Design the fixed magnetic pole of a miniature solenoid valve. Liquid flows through it to a moving armature. Distances run back from its pole face.

- The armature is coated and Ø1.96 mm, with a Ø0.8 mm central pocket. It strikes the pole face at each opening and must release under a 0.21 N spring.
- That spring, 0.7 mm outside and 0.5 mm inside, stands on the pole face.
- A guide tube, 2.0 mm bore and 2.3 mm outside, ends 2.2 mm back. The pole slides in it to set the stroke, then is fixed leak-tight.
- A magnetic ring with a 2.4 mm bore surrounds the pole from 9.5 to 10.7 mm back and must receive its flux.
- The rear end may reach 11.1 mm back. A Ø1.6 mm supply tube with a 0.8 mm bore joins there, leak-tight.
- Isopropanol flux at up to 8 bar.
- Yearly need: 3,000.

The part must carry flux, weld and live in mildly acid alcohol. Annealed 430 stainless, low in sulphur, does all three. It is turned from ground bar.

The body is Ø2.3 mm and 11 mm long, so it passes right through the magnetic ring. A Ø1.99 mm spigot enters the guide tube. Its shoulder lies 2.5 mm back, 0.3 mm clear of the tube's end, which leaves travel for setting the stroke and room for the weld.

On the pole face a Ø1.5 mm land stands 0.05 mm high. The armature lands there, so a gap stays open over the outer ring and helps the spring release it.

The bore at the face is 0.5 mm, which leaves the spring a full ring to stand on. Drilled from the tube socket it would be nearly 20 diameters deep. A 0.8 mm passage therefore runs to 7.5 mm from the rear, leaving 3.5 mm for the small drill. The rear socket is Ø1.6 mm and 1.2 mm deep.

The model, in FreeCAD:

```python
"""Core. The fixed pole; its shoulder stays 0.3 clear of the guide tube: room to set the stroke, and for the bead.

The rear end lies at z = 0, the pole face at z = CORE_L.
"""

import FreeCAD as App
import Part
from FreeCAD import Vector

LEAD_IN = 0.1
TUBE_D = 1.6
PASSAGE_D = 0.8
GUIDE_D = 2.3
SPIGOT_D = 1.99  # slides into the guide tube without stretching it
CORE_L, CORE_BORE, CORE_SOCKET, CORE_PASSAGE_L, CORE_SPIGOT_L = 11, 0.5, 1.2, 7.5, 2.5
STOP_D, STOP_H = 1.5, 0.05  # a raised land and the armature's coat keep it from sticking


def rims(part, d, *heights):
    """The round edges of diameter d at these heights."""
    return [edge for edge in part.Edges if isinstance(edge.Curve, Part.Circle)
            and abs(edge.Curve.Radius - d / 2) < 1e-4
            and any(abs(edge.Curve.Center.z - z) < 1e-4 for z in heights)]


core = Part.makeCylinder(GUIDE_D / 2, CORE_L - CORE_SPIGOT_L)
core = core.fuse(Part.makeCylinder(SPIGOT_D / 2, CORE_L - STOP_H))
core = core.fuse(Part.makeCylinder(STOP_D / 2, CORE_L)).removeSplitter()
core = core.makeChamfer(LEAD_IN, rims(core, GUIDE_D, 0) + rims(core, SPIGOT_D, CORE_L - STOP_H))
core = core.cut(Part.makeCylinder(TUBE_D / 2, CORE_SOCKET))
core = core.cut(Part.makeCylinder(PASSAGE_D / 2, CORE_PASSAGE_L))
core = core.cut(Part.makeCylinder(CORE_BORE / 2, CORE_L))

result = core
Part.show(result)
```
